- Seals the rim of a plastic cover against the upright metal plate behind a vehicle's control board.
- Rim: 180 × 120 mm outside, 7 mm corner radius, 2 mm thick.
- When the cover's screws are tight, the rim stops 2 mm from the plate.
- The cover may sit up to 1 mm off its place.
- Must keep out drips and dust, and stay in place while the cover is off.
- The screws pull on slender posts, so the closing force must be low.
- −10 to +40 °C; 50 needed a year.

A 2 mm gap and a low closing force call for soft closed-cell foam. A 3 mm sheet squeezed to 2 mm is compressed by a third, enough to follow an uneven rim without loading the posts much.

The ring is 5.5 mm wide: 1.5 mm outside the rim, the rim's own 2 mm, and 2 mm inside. The rim therefore still lands wholly on foam when the cover sits 1 mm off. Outside it measures 183 × 123 mm, inside 172 × 112 mm.

It is one closed ring cut from sheet, so there is no joint to leak. It is glued to the plate and stays there when the cover comes off.

CAD program (build123d, mm):

```python
"""Cover gasket."""

import functools
from build123d import *

BOARD_COVER = (180, 120)
COVER_WALL = 2
COVER_FOAM = 3
piece = functools.cache
UP = (0, 0, 1)


def outline(corners, plane=Plane.XY):
    """A sketch through corners (u, v) or (u, v, fillet radius)."""
    with BuildSketch(plane) as s:
        with BuildLine():
            Polyline([c[:2] for c in corners], close=True)
        make_face()
        for c in corners:
            if len(c) == 3:
                fillet(s.vertices().sort_by_distance((c[0], c[1], 0))[0], c[2])
    return s.sketch


def rectangle(u0, u1, v0, v1, radius=0, plane=Plane.XY):
    return outline([(u, v, radius) if radius else (u, v) for u, v in ((u0, v0), (u1, v0), (u1, v1), (u0, v1))], plane)


def push(sketch, way, start, end, mode=Mode.ADD):
    """Extrudes a sketch from start to end along a direction."""
    extrude(Pos(Vector(way) * start) * sketch, amount=end - start, dir=way, mode=mode)


def cover_outline(inset=0.0):
    u, v = (size / 2 - inset for size in BOARD_COVER)
    return rectangle(-u, u, -v, v, 7 - inset)


@piece
def make_cover_gasket():
    """Foam, which the cover's rim squeezes from 3 to 2 mm."""
    with BuildPart() as p:
        push(cover_outline(-1.5), UP, 0, COVER_FOAM)
        push(cover_outline(COVER_WALL + 2), UP, 0, COVER_FOAM, Mode.SUBTRACT)
    return p.part


result = make_cover_gasket()
```
